A short post holds a guard rail off the sheet-metal end of a robot, two posts to a rail. Take the sheet's outer face as datum: the rail is a 10 mm steel tube lying across the post, its axis 22 mm out, and it will be welded on. An M4 x 10 screw comes from behind through the 2 mm sheet. Someone lifting the robot may put 170 N across the post at the rail; a knock on the rail's end can push it with 510 N or pull it with 210 N. The yearly need is 1,200.

The post must weld to the tube and accept a screw from behind, so I turn it from 8 mm S235 bar and tap its foot. The far end is coped on the mill to the tube's 5 mm radius, which gives the weld a close joint all round and sets the 22 mm distance without a jig.

The screw reaches 8 mm past the sheet. The thread is 10 deep in a 13 mm drilling, which leaves 3 mm of solid metal under the saddle.

The lift is the post's hardest load: 170 x 22 = 3,740 N mm at the foot, where the thread leaves a ring of 8 over 4 with 47 mm³. That is 79 MPa. Levering on the edge of the foot, the same load pulls the screw with about 1,000 N, which an M4 bears. The 510 N push adds little, about 14 MPa on the same ring. A 0.3 chamfer round the foot keeps its edge from cutting the sheet's coat.

The model, in CadQuery:

```python
"""Guard post."""

import cadquery as cq

nose_x = 223
guard_x = 245
guard_d = 10
post_d = 8
post_drill = 13
post_thread = 10
post_reach = guard_x - nose_x
post_h = post_reach - 3.2

post = cq.Workplane("XY").circle(post_d / 2).extrude(post_h).faces("<Z").edges().chamfer(0.3)

# coped to the tube
tube = cq.Workplane("XZ").moveTo(0, post_reach).circle(guard_d / 2).extrude(post_d, both=True)

tap_r = 3.3 / 2  # M4 blind hole
tapped_hole = (
    cq.Workplane("XZ")
    .polyline([(0, 0), (2, 0), (2, post_thread), (tap_r, post_thread), (tap_r, post_drill), (0, post_drill + 1)])
    .close()
    .revolve(360, (0, 0), (0, 1))
)

result = post.cut(tube).cut(tapped_hole)
```
